- Keeps chips and coolant out of the long gap between a guide block's leg and its rail, while the block runs at up to 3 m/s.
- Datum: rail's centreline at the block's underside.
- Rail face to wipe: a 45 degree flare from y 7, z 2.6 down to y 10, z -0.4.
- Carrier: a steel strip 3 wide with its lower face at z 1, from y 11.7 to 14.7. The seal is fixed to that face.
- Body: 65.2 long, with a wall at y 16 that needs closing too.
- Caps 9.5 long follow at both ends, slotted for the lip, and end seals stand 84.2 apart.
- Nothing may hang below z 0.
- Drag: 1 N at most.
- Oil, grease and 80 °C; 200,000 a year.

NBR stands oil and grease at 80 °C, and moulding it directly onto the strip fixes it without fasteners.

One thin lip, 0.8 mm thick, reaches 2.6 mm from the strip's edge toward the rail and overlaps the flare by 0.3 mm. A slender lip presses lightly: an estimated 0.02 N/mm over 84.2 mm at friction 0.3 drags about 0.5 N, still to be tested. It runs the whole 84.2 mm, from one end seal to the other, so no gap is left at the caps.

On the other side a flap 1.6 mm long rises at 60 degrees and is bent 0.45 mm by the body's wall. It is only 65.2 mm long, because that wall ends at the caps.

All the rubber stays above z 0.2. The lip ends in a 0.4 mm flat, not a feather edge, and the mould parts away from the sealing edges.

The model, in CadQuery:

```python
"""Bottom seal. Here y counts from the strip's inner edge, 11.7 from the rail's centreline, and z from the block's underside."""

from math import cos, radians
import cadquery as cq

RAIL_WAIST = 14
WAIST_Z = 2.6  # below this the waist flares to the foot at 45 degrees
BODY_L = 65.2
REBATE_W = 32
CAP_T = 9.5
WIPER_L = BODY_L + 2 * CAP_T  # from one end seal to the other
RUBBER_T, BOND_W, WIPER_TIP, WIPER_GRIP = 0.8, 1.5, 0.4, 0.3
FLAP_L, FLAP_RAKE, FLAP_GRIP = 1.6, 60, 0.45
STRIP_Y, STRIP_Z = 11.7, 1  # its inner lower edge
FLAP_Y = REBATE_W / 2 + FLAP_GRIP - STRIP_Y - FLAP_L * cos(radians(FLAP_RAKE))

low = STRIP_Z - RUBBER_T
tip = RAIL_WAIST / 2 + WAIST_Z - low - WIPER_GRIP - STRIP_Y

# the lip wipes the rail's flare
lip = (
    cq.Workplane("YZ")
    .polyline([(tip, low), (BOND_W, low), (BOND_W, STRIP_Z), (tip + RUBBER_T, STRIP_Z), (tip, low + WIPER_TIP)])
    .close()
    .extrude(WIPER_L / 2, both=True)
)

# the flap presses on the wall of the body's rebate, from cap to cap
strip = (
    cq.Workplane("YZ", origin=(0, 0, low))
    .rect(FLAP_Y, RUBBER_T, centered=False)
    .extrude(BODY_L / 2, both=True)
)
flap = (
    cq.Workplane("YZ", origin=(0, FLAP_Y, low))
    .transformed(rotate=(0, 0, FLAP_RAKE))
    .rect(FLAP_L, RUBBER_T, centered=False)
    .extrude(BODY_L / 2, both=True)
)

result = lip.union(strip.union(flap))
```
